Two of these stand back to back in the middle of a two-phase stepper motor, one turned over about the terminals' direction. Each leads one coil's flux to the rotor. Angles are from the terminals.

- Rotor: 12 mm magnet with ten poles; about 22 µWb passes through the yoke.
- Five poles at 72° pitch, the first at 9°, so that the phases fall 18° apart.
- Coil former: bore 14.25 mm, its edges chamfered 0.3 mm, resting on the yoke. Two ribbed pegs, 1.58 mm over the ribs and 0.75 mm long, at 9.75 mm radius, 120° and 240°.
- The facing yoke's sheet lies 5.3 mm beyond the former's near face.
- Terminal bar: 9.8 mm wide, from 9.6 mm radius outward, passes through.
- Housing bore: 23.8 ±0.03 mm. The yoke must pass 10 mN m into it with no axial clamping, at over 100 °C.
- The pair must clock itself.
- 2,000,000 a year.

Flux sets the section. Five tooth roots of 4.2 x 0.8 mm give 16.8 mm², so 22 µWb runs at 1.3 T; 0.6 mm sheet would reach 1.75 T. The part is DC01 from a progressive die, with the teeth bent up and coined to a 12.5 mm bore. That leaves a 0.25 mm air gap. The teeth taper to 1.5 mm, since they carry less flux toward the tip, and end 0.5 mm short of the facing sheet.

The rim is 23.7 mm and free in the housing. Three 4 mm wide lands at 60°, 180° and 300° stand out to 23.88 mm and press in. Short lands spring the housing's wall locally, where a full ring would have to stretch it all round. They have a 0.35 mm lead-in on the tooth side.

A half-sheared 1 mm stud at 80° enters the twin's 1.04 mm hole at -80°, which clocks the pair before welding. Two 1.5 mm holes grip the pegs' ribs, and a notch clears the terminal bar.

The model, in build123d:

```python
"""Inner yoke. Back to back, the stud of each enters the hole of the other, which sets the phases one step apart."""

from math import cos, radians, sin
from build123d import *

CAN_D = 25
CAN_T = 0.6
CAN_BORE = CAN_D - 2 * CAN_T
POLE_PAIRS = 5
STEP = 360 / (4 * POLE_PAIRS)
INNER_TOOTH_ANGLE = STEP / 2
YOKE_T = 0.8
YOKE_D = CAN_BORE - 0.1
YOKE_LEAD_IN = 0.35
LAND_D = CAN_BORE + 0.08  # three lands on the inner yokes spring the can's wall: 50 to 100 N to press in, some 0.5 N m to turn
LAND_W = 4
LAND_ANGLES = (60, 180, 300)
YOKE_BEND_R = 0.4
YOKE_OPENING = 15.2
STATOR_BORE = 12.5
TOOTH_H = 4.8
TOOTH_ROOT = 4.2
TOOTH_TIP = 1.5
PEG_CIRCLE_R = 9.75
PEG_ANGLES = (120, 240)
PEG_HOLE_D = 1.5
DOWEL_ANGLE = 80
DOWEL_PLAY = 0.04
STUD_D = 1
STUD_H = 0.45
BAR_W = 9.8
BAR_IN = 9.6
BAR_PLAY = 0.12
BAR_R = 0.4
UP = (Align.CENTER, Align.CENTER, Align.MIN)
OUTWARD = (Align.MIN, Align.CENTER)


def on_circle(radius, angles):
    return [(radius * cos(radians(a)), radius * sin(radians(a))) for a in angles]


def bar_notch():
    """Clears the terminal bar, which leads the yoke onto the former's pegs."""
    with BuildSketch() as notch:
        with Locations((BAR_IN - BAR_PLAY, 0)):
            RectangleRounded(CAN_D / 2, BAR_W + BAR_PLAY, BAR_R, align=OUTWARD)
    return notch.sketch


def tooth_outline():
    """A tooth as the rotor sees it: straight through the bend, then tapered."""
    root, tip = YOKE_T + YOKE_BEND_R, YOKE_T + TOOTH_H
    with BuildSketch(Plane.YZ) as outline:
        Rectangle(TOOTH_ROOT, root, align=(Align.CENTER, Align.MIN))
        Polygon((-TOOTH_ROOT / 2, root), (TOOTH_ROOT / 2, root), (TOOTH_TIP / 2, tip), (-TOOTH_TIP / 2, tip), align=None)
    return outline.sketch


def yoke_disc(diameter, back_chamfer, tooth_chamfer):
    """A yoke's sheet with its coined rim."""
    with BuildPart() as disc:
        Cylinder(diameter / 2, YOKE_T, align=UP)
        chamfer(disc.edges().sort_by(Axis.Z)[-1], tooth_chamfer)
        if back_chamfer:
            chamfer(disc.edges().sort_by(Axis.Z)[0], back_chamfer)
    return disc.part


def inner_disc():
    with BuildPart() as disc:
        add(yoke_disc(LAND_D, 0, YOKE_LEAD_IN))
        with BuildSketch():
            Circle(YOKE_D / 2)
            for angle in LAND_ANGLES:
                Rectangle(CAN_D, LAND_W, rotation=angle, align=OUTWARD)
        extrude(amount=YOKE_T, mode=Mode.INTERSECT)
    return disc.part


disc = inner_disc()
tooth_angle = INNER_TOOTH_ANGLE
studs = on_circle(PEG_CIRCLE_R, [DOWEL_ANGLE])
dowel_holes = on_circle(PEG_CIRCLE_R, [-DOWEL_ANGLE])

bore, back = STATOR_BORE / 2, STATOR_BORE / 2 + YOKE_T
root, tip = YOKE_T + YOKE_BEND_R, YOKE_T + TOOTH_H
with BuildPart() as tooth:
    with BuildSketch(Plane.XZ) as section:
        Polygon((bore, 0), (PEG_CIRCLE_R, 0), (PEG_CIRCLE_R, YOKE_T), (back, YOKE_T), (back, tip), (bore, tip), align=None)
        fillet(section.vertices().sort_by_distance((back, YOKE_T))[0], YOKE_BEND_R)
        fillet(section.vertices().sort_by_distance((bore, 0))[0], root)
    revolve(axis=Axis.Z)
    extrude(tooth_outline(), YOKE_D / 2, mode=Mode.INTERSECT)
with BuildPart() as ring:
    add(disc)
    Hole(YOKE_OPENING / 2)
    with PolarLocations(0, POLE_PAIRS, tooth_angle):
        add(tooth.part)
    with BuildSketch():
        add(bar_notch())
        with Locations(on_circle(PEG_CIRCLE_R, PEG_ANGLES)):
            Circle(PEG_HOLE_D / 2)
        for place in dowel_holes:
            with Locations(place):
                Circle((STUD_D + DOWEL_PLAY) / 2)
    extrude(amount=YOKE_T, mode=Mode.SUBTRACT)
    with Locations([(x, y, -STUD_H) for x, y in studs]):
        Cylinder(STUD_D / 2, STUD_H, align=UP)
        with Locations((0, 0, YOKE_T)):
            Cylinder(STUD_D / 2, STUD_H, align=UP, mode=Mode.SUBTRACT)

result = ring.part
```
